A small robot's driven wheel hangs on a swinging arm made of two upright steel cheeks. This part joins the cheeks along their top edges and takes the suspension spring.

Positions count from the pivot axis.
- Cheeks: 3 mm thick, inner faces 38 mm apart. Their top edges lie 20.5 mm above the pivot and run from 12 mm ahead of it to 224 mm behind. They may be notched to suit.
- A fixed, upright M8 bolt passes through midway between the cheeks, 208 mm behind the pivot. Round it a spring, 20 mm outside and 16.4 mm inside, presses down on the part.
- A 16 mm rubber buffer on the same bolt meets the underside at full droop.
- The arm swings 3° each way.
- Worst load: 210 N downward at the bolt, from a 15 mm round stop.
- Indoor floors, wet mopping.
- 400 a year.

The part must hold two cheeks square and take 210 N near its tail. A flat plate does both, so it is laser cut from 3 mm mild steel, tumbled, welded in, and zinc plated with the finished arm.

The body is 38 mm wide and fills the space between the cheeks. Two tabs on each side, 24 mm long, reach out to 44 mm and drop into notches in the cheeks, flush with their outer faces. They sit 20 and 195 mm behind the pivot, so the long arm locates itself for welding.

The bolt stands still while the plate swings. At 3° the plate shifts about 1.4 mm lengthwise, so the hole is a slot of 16 by 9.5 mm. At rest it lies inside the spring's 16.4 mm bore, so the spring has a full seat.

Across the 38 mm span, 210 N gives 2.0 N·m. With 8 mm of plate counted at each end of the slot, that is about 83 MPa.

The model, in FreeCAD:

```python
"""Swing web. Its tabs place the two cheeks for welding; the spring bears on its tail.
x runs forward from the wheel's axle, which lies 150 behind the pivot; z runs up from the plate's underside."""

import FreeCAD as App
import Part
from FreeCAD import Vector

SWING_T = 3
SWING_W = 44
PIVOT_X = 150
SPRING_X = -58
SWING_ENDS, SWING_TABS, SWING_TAB = (SPRING_X - 16, PIVOT_X + 12), (-45, PIVOT_X - 20), 24

rear, front = SWING_ENDS
width = SWING_W - 2 * SWING_T
web = Part.makeBox(front - rear, width, SWING_T, Vector(rear, -width / 2, 0))
tabs = [Part.makeBox(SWING_TAB, SWING_W, SWING_T, Vector(x - SWING_TAB / 2, -SWING_W / 2, 0)) for x in SWING_TABS]
web = web.multiFuse(tabs).removeSplitter()

r = 9.5 / 2
x1, x2 = SPRING_X - 16 / 2 + r, SPRING_X + 16 / 2 - r
slot = Part.Wire([
    Part.LineSegment(Vector(x1, -r, 0), Vector(x2, -r, 0)).toShape(),
    Part.Arc(Vector(x2, -r, 0), Vector(x2 + r, 0, 0), Vector(x2, r, 0)).toShape(),
    Part.LineSegment(Vector(x2, r, 0), Vector(x1, r, 0)).toShape(),
    Part.Arc(Vector(x1, r, 0), Vector(x1 - r, 0, 0), Vector(x1, -r, 0)).toShape(),
])
web = web.cut(Part.Face(slot).extrude(Vector(0, 0, SWING_T)))

result = web
Part.show(result)
```
